- Each holds one leg of a toy spider. The builder sets the leg's splay by hand, and it has to stay there through a sudden jump and stop.
- Datum: the axis of the spider's spine, a cross-shaped axle 4.7 mm across with 1.8 mm arms that can't turn.
- Hips sit side by side along the spine, 8 mm apart; one lies between two walls with 8.0 mm between them.
- The leg's stub points straight out from the spine. It is a cross-shaped axle of the same section, from 4.1 to 12 mm from the datum, where its collar begins.
- For other builds, a 3.2 mm round bar should fit in the stub's place.
- The leg weighs about 1 g, centred some 15 mm out.
- 160,000 a year.

A cross-shaped hole would hold the leg only at steps of 90°. The hub's hole is therefore round, 4.76 mm, with eight small ribs that press on the axle. Each arm's tip spans 45° of the circle and the ribs are 45° apart, so every arm meets a rib at any angle.

The ribs are 0.1 mm tight and slide with roughly 20 N. At a radius of 2.35 mm that resists about 47 N mm; the leg's weight makes 0.15, which leaves plenty for the jolt.

The hub is 7.8 mm long, so neighbours clear by 0.2 mm. The stub's socket is a fluted sleeve, 7.2 mm across, that ends 11.9 mm out. The inner corners of its cross-shaped hole are cut back to take the 3.2 mm bar.

ABS lets the ribs bed in at the first push. In the injection mould the halves form the hub's hole and one slide the socket.

CAD program (CadQuery, mm):

```python
"""Hip connector. Eight crush ribs in its hub grip a cross axle at any angle, so that it stays where it is set."""

import math
import cadquery as cq

PITCH = 8
GAP = 0.1                                # each piece stays so far inside its grid cell
THICK = PITCH - 2 * GAP                  # along a hole
WIDE = 7.4                               # across a beam or hub
DRAFT = 0.6
CBORE, CBORE_DEEP = 6, 0.8               # takes a pin's collar or barb
SHANK = 4.7                              # across a cross axle
SLIP = 0.06                              # play of an axle, bar or peg in the hole that holds it
ARM = 1.8                                # of a cross axle
ARM_SLOT = ARM + SLIP
GRIP = 0.1                               # interference, on small ribs alone: a piece slides on with about 20 N
CRUSH_WIDE, CRUSH_LONG = 0.3, 0.4        # crest of a rib in a hole; it beds in at the first push
LEAD_IN = 0.4
BAR = 3.2
SOCKET, LOBE = 7.2, 4.2                  # fluted sleeve round a cross hole
SOCKET_FROM = PITCH / 2
SOCKET_TO = 1.5 * PITCH - GAP
SLOPE = math.tan(math.radians(DRAFT))


def cross(arm, tips):
    return cq.Sketch().rect(2 * tips, arm).rect(arm, 2 * tips).circle(tips / 2, mode="i").clean()


def turned(section):
    """A solid of revolution round z, with a section given as (radius, z) points."""
    return cq.Workplane("XZ").polyline(section).close().revolve(360, (0, 0), (0, 1))


def ribs(section, wide, turn):
    """Four ribs round z, with a section given as (radius, z) points."""
    blades = cq.Workplane("XY").placeSketch(cross(wide, PITCH)).extrude(2 * PITCH, both=True)
    return turned(section).intersect(blades.rotate((0, 0, 0), (0, 0, 1), turn))


def crush_ribs(shaft, turn=0):
    """Stand in a hole and grip a shaft, with a lead-in from either side."""
    half = [((shaft - GRIP) / 2, CRUSH_LONG / 2), (shaft / 2 + 2 * GAP, CRUSH_LONG / 2 + 2 * LEAD_IN)]
    return ribs(half + [(r, -z) for r, z in reversed(half)], CRUSH_WIDE, turn)


def floor_ribs(shaft, turn=0):
    """The same for a blind hole whose floor is z = 0: they run on to it, so that the core draws out."""
    crest, foot = (shaft - GRIP) / 2, shaft / 2 + 2 * GAP
    return ribs([(foot, 0), (crest, 0), (crest, 3 * LEAD_IN), (foot, PITCH / 2)], CRUSH_WIDE, turn)


def pin_hole(bore):
    """A round hole along z, drafted from its middle and counterbored at both ends."""
    floor, mouth = THICK / 2 - CBORE_DEEP, THICK / 2 + GAP
    top = [(bore / 2 + floor * SLOPE, floor), (CBORE / 2 - CBORE_DEEP * 2 * SLOPE, floor), (CBORE / 2, mouth), (0, mouth)]
    bottom = [(r, -z) for r, z in reversed(top)]
    return turned([(bore / 2, 0), *top, *bottom])


def hub():
    end = WIDE / 2 - THICK / 2 * SLOPE
    return turned([(0, -THICK / 2), (end, -THICK / 2), (WIDE / 2, 0), (end, THICK / 2), (0, THICK / 2)])


def socket_hole():
    """A blind cross hole along x, whose inner corners are cut back to grip a bar as well."""
    section = cross(ARM_SLOT, SHANK + SLIP).circle((BAR + SLIP) / 2).clean()
    hole = cq.Workplane("YZ", origin=(SOCKET_FROM, 0, 0)).placeSketch(section).extrude(PITCH)
    for four in (floor_ribs(SHANK), floor_ribs(BAR, 45)):
        hole = hole.cut(four.rotate((0, 0, 0), (0, 1, 0), 90).translate((SOCKET_FROM, 0, 0)))
    return hole


def connector(hole):
    """A hub with the given hole along z, and a socket along x for a cross axle or a bar."""
    sleeve = cq.Workplane("YZ").placeSketch(cross(LOBE, SOCKET)).extrude(SOCKET_TO)
    return hub().union(sleeve).cut(socket_hole()).cut(hole)


hole = pin_hole(SHANK + SLIP).cut(crush_ribs(SHANK)).cut(crush_ribs(SHANK, 45))

result = connector(hole)
```
